We need a plate for each end of a chiller's condenser coil. It holds the coil's tubes in place and carries the coil, with its shroud and fan, on the cabinet's front frame.

Take the coil's centre as datum. The fins fill the space out to 149 mm on either side and must stay clear. Twenty copper tubes pass through the plate in two upright rows, 14 mm in front of and behind the centre, at ten levels 28 mm apart. They are expanded to 9.7 mm.

The front frame's rear face is 32 mm in front of the centre and the shroud's mounting face 32 mm behind it. Both take M4 screws at 163 mm to the side, 112 mm above and below centre, driven from outside the coil.

Room: 189 mm to the side, 147 mm down, 154 mm up. On the frame's rear face, 8 mm nuts stand 180 mm to the side, 82 mm below and 133 mm above centre; stay clear of them. Coil, shroud and fan weigh about 6 kg, so 30 N falls on each end. Make 3,000 a year.

The plate joins three things: tubes, frame and shroud. A channel does it in one piece. Its web takes the tubes, and its two flanges, 64 mm apart over their outer faces, lie flat against frame and shroud.

The flanges turn outwards, away from the fins. The full 298 mm between the webs stays open to air, and the screws sit beside the air path.

It is 1.2 mm galvanised steel, laser-cut and bent on a brake. At 30 N over two screws, strength doesn't set the thickness. Sheet this thin won't hold an M4 thread, so each flange has two 5.4 mm holes for clinch nuts.

The tube holes are 9.7 mm, the expanded size, so the tubes lock in them without brazing. Their edges stay over 10 mm from the bends, which keeps them round.

The hole pattern is symmetrical front to back and top to bottom. The same plate, turned half round, therefore serves the other end.

CAD program (FreeCAD, mm):

```python
"""End plate, for the coil's +x end.

The origin is on the floor, under the middle of the cabinet's rear; +y is to the front, +z up.
The coil's centre is at (0, COIL_Y, COIL_Z).
"""

import FreeCAD as App
import Part
from FreeCAD import Vector

RIGHT, FORE, AFT = Vector(1, 0, 0), Vector(0, 1, 0), Vector(0, -1, 0)
BOTH = (1, -1)
DEPTH = 563
SKIN, FRAME = 1.2, 1.5  # sheet: plate and shroud, front frame; each is bent at a radius of its thickness
CLINCH_HOLE = 5.4
TUBE_PITCH = 28
LEVELS = 10
COIL_Z = 222
COIL_HALF = 149
COIL_DEPTH = 64
COIL_FLANGE = 172
COIL_Y = DEPTH - FRAME - COIL_DEPTH / 2
COIL_BACK = COIL_Y - COIL_DEPTH / 2
LEVEL_Z = [COIL_Z + (LEVELS - 1) * TUBE_PITCH / 2 - k * TUBE_PITCH for k in range(LEVELS)]
ROW_Y = (COIL_Y - TUBE_PITCH / 2, COIL_Y + TUBE_PITCH / 2)
EXPANDED = 9.7  # holes in fins and end plates: the hairpins are laced loose, then expanded to this

COIL_SCREWS = [Vector(163, DEPTH, COIL_Z + k * 4 * TUBE_PITCH) for k in BOTH]
SHROUD_SCREWS = [Vector(163, COIL_BACK - SKIN, COIL_Z + k * 4 * TUBE_PITCH) for k in BOTH]


def rounded_block(x, y, length, width, height, z, radius):
    """Block with its two upright edges at the low x side rounded."""
    block = Part.makeBox(length, width, height, Vector(x, y, z))
    edges = [e for e in block.Edges
             if abs(e.CenterOfMass.x - x) < 1e-4 and e.BoundBox.ZLength > height / 2]
    return block.makeFillet(radius, edges)


def holes(points, axis, d):
    """Holes through the sheet, from points in front of it."""
    return [Part.makeCylinder(d / 2, 9, point, axis) for point in points]


outside = rounded_block(COIL_HALF, COIL_BACK, COIL_FLANGE - COIL_HALF, COIL_DEPTH,
                        288, COIL_Z - 144, 2 * SKIN)
inside = rounded_block(COIL_HALF + SKIN, COIL_BACK + SKIN, COIL_FLANGE - COIL_HALF, COIL_DEPTH - 2 * SKIN,
                       290, COIL_Z - 145, SKIN)
plate = outside.cut(inside)

cutters = holes([Vector(COIL_HALF - 4, y, z) for y in ROW_Y for z in LEVEL_Z], RIGHT, EXPANDED)
# the nuts that are pressed into each flange
cutters += holes(COIL_SCREWS, AFT, CLINCH_HOLE)
cutters += holes(SHROUD_SCREWS, FORE, CLINCH_HOLE)

result = plate.cut(cutters)
Part.show(result)
```
